Four different units sit on the two middle rails of an underwater vehicle: a velocity log, a camera, a sideways thruster and a changeable payload. One common mount should serve them all. Positions are from its centre, x along the rails.

- Rails: 20 mm wide, centre lines at y = ±46, with M5 slot nuts set at x = ±35.
- Units: four M4 threads on a 36 mm square, centred.
- The camera's lead leaves through the centre with a moulded plug and sleeve 24 mm across, which can't be taken off.
- The thruster's mount lies on top of the rails, the other three underneath. Neighbouring mounts on the same face stand as close as 95 mm, centre to centre, along x.
- Worst loads: a 1.4 kg log hanging below, or 22 N of thrust along x, 33 mm off the mounting face.
- Fresh water, to 15 m.
- Eight a year.

A flat plate does all four jobs, so I laser cut it from 3 mm 5052-H32 and anodise it; nothing needs bending or machining. At 84 mm along the rails it leaves 11 mm to a neighbour at 95 mm pitch. At 108 mm across it ends 2 mm inside the rails' outer faces.

The centre hole is 26 mm, so the 24 mm plug passes with 1 mm all round. Around it lie four 4.5 mm holes for the unit and, near the corners, four 5.5 mm holes for the rails.

The big hole sets the weakest section, 58 mm wide. With the log's 14 N at mid-span, 14 x 92 / 4 = 322 N mm acts on 58 x 3² / 6 = 87 mm³, under 4 MPa. The thrust asks more: its 22 x 33 = 726 N mm pulls on one half of the plate and pushes on the other with 726 / 36 = 20 N, through screws 36 mm apart. Taken at mid-span, 20 x 92 / 4 = 460 N mm on a half's 29 x 3² / 6 = 43.5 mm³ is 11 MPa, and 5052-H32 yields at about 190. Thickness is therefore a matter of handling stiffness, not strength. Corners are rounded to 5 mm for the hands that swap payloads.

The model, in CadQuery:

```python
"""Carrier plate. Spans the middle rails and takes the sway thruster, the velocity log, a camera or the payload."""

import cadquery as cq

CLEAR = {3: 3.4, 4: 4.5, 5: 5.5}
SHEET = 3
CORNER_R = 5
SIDE_POST_Y = 46
CONNECTORS = {  # hexagon, barrel, mating face, sleeve diameter, top of the sleeve, top of the boot, cable
    "Small": (19, 15.5, 24, 24, 42, 60, 6),
    "Large": (25, 25, 30, 38, 52, 74, 8)}
FOOT_PITCH = 36
CARRIER_L, CARRIER_W, CARRIER_SCREW_X = 84, 108, 35
CARRIER_HOLE = CONNECTORS["Small"][3] + 2  # passes a camera's moulded plug with its locking sleeve


def square(pitch_x, pitch_y):
    return [(x * pitch_x / 2, y * pitch_y / 2) for x, y in ((-1, -1), (1, -1), (1, 1), (-1, 1))]


FOOT_HOLES = square(FOOT_PITCH, FOOT_PITCH)
CARRIER_SCREWS = square(2 * CARRIER_SCREW_X, 2 * SIDE_POST_Y)

plate = (
    cq.Workplane("XY")
    .rect(CARRIER_L, CARRIER_W)
    .extrude(SHEET)
    .edges("|Z")
    .fillet(CORNER_R)
    .faces(">Z")
    .workplane(origin=(0, 0, SHEET))
    .hole(CARRIER_HOLE)
    .pushPoints(FOOT_HOLES)
    .hole(CLEAR[4])
    .faces(">Z")
    .workplane(origin=(0, 0, SHEET))
    .pushPoints(CARRIER_SCREWS)
    .hole(CLEAR[5])
)

result = plate
```
